Design the beam of a lifting arm's link, which joins two round bosses, 80 mm in diameter and 120 mm long, whose parallel horizontal axes are 1,125 mm apart. In the worse loaded of an arm's two links it carries 2.1 kN down at the far boss, with side plates welded on and helping it over the first 275 mm from the near axis, 15 kN along its length when level, and up to 1 kN m of twist when the load swings sideways; all repeat for 750,000 lifts, save that 1.6 kN of the 2.1 kN is the arm's own weight, which stays on while the link swings between 44° below level and 22° above. Two conduit holders with M5 screws sit on its underside, 830 and 990 mm from the near axis, and 120 beams a year are required.

Twist calls for a closed section, so I take square tube, 70 × 70 × 5 mm, in S355. Where the side plates end, 2.1 kN × 0.85 m = 1.79 kN m gives about 74 MPa. The 15 kN along the tube adds about 12 MPa, and the twist about 24 MPa of shear.

The tube is sawn 27 mm short of each axis, 1,071 mm long in all. Its two side walls are then coped to the boss's 80 mm with a hole saw. The top and bottom walls need no coping: the boss curves away from their square ends and leaves an open groove for the weld.

Repeated load makes the welds the critical places. The most stressed is at the front of the side plates, with 74 + 12 = 86 MPa. Low down and empty, the link still carries 1.6 kN × cos 44° = 1.15 kN across it, so the bending there varies by 0.95 kN × 0.85 m, or 33 MPa. The force along the tube grows as the link leaves the level, to as much as 15 kN / cos 44° = 21 kN low down, or 17 MPa. Even if it has reversed by then, the range is 33 + 12 + 17 = 62 MPa, against about 69 MPa for the end of such a weld at 750,000 lifts. At the tube's own ends, the coped edges are bevelled by 4 of their 5 mm, so the weld can go through the whole wall. The two M5 holes for the holders also vent the tube while it is welded.

CAD program (OpenSCAD, mm):

```openscad
// Link tube. x runs along it from the near boss's axis, y points up and z lies along the bosses' axes, so the underside is at -y.

$fn = 192;

TUBE = 70;  // square tube: side, wall and outer corner radius
TUBE_WALL = 5;
TUBE_R = 10;
COPE_BEVEL = 4;  // the coped ends are bevelled for a weld through the whole wall
LINK = 1125;
BOSS_D = 80;
LINK_COPE = 27;  // from a pivot to the sawn end of the tube
LINK_HOLDERS = [830, 990];
HALF = TUBE / 2;
eps = 0.01;

module rounded_square(side, r) {
    offset(r = r) square(side - 2 * r, center = true);
}

module square_tube(x0, x1) {
    translate([x0, 0, 0])
        rotate([90, 0, 90])
            linear_extrude(height = x1 - x0)
                difference() {
                    rounded_square(TUBE, TUBE_R);
                    rounded_square(TUBE - 2 * TUBE_WALL, TUBE_R - TUBE_WALL);
                }
}

// A square tube is notched for a round at either end of the span, and both notched walls are bevelled.
module copes(d, span) {
    r = d / 2;
    head = r + COPE_BEVEL + eps;
    for (x = [0, span])
        translate([x, 0, 0])
            rotate_extrude()
                polygon([
                    [0, -HALF - eps],
                    [head, -HALF - eps],
                    [r, -HALF + COPE_BEVEL],
                    [r, HALF - COPE_BEVEL],
                    [head, HALF + eps],
                    [0, HALF + eps]
                ]);
}

// Holes that go up through the underside of the tube.
module wall_holes(d, depth, places) {
    for (x = places)
        translate([x, -HALF - eps, 0])
            rotate([-90, 0, 0])
                cylinder(h = depth + 2 * eps, d = d);
}

difference() {
    square_tube(LINK_COPE, LINK - LINK_COPE);
    copes(BOSS_D, LINK);
    wall_holes(5, TUBE_WALL, LINK_HOLDERS);  // they also vent the tube
}
```
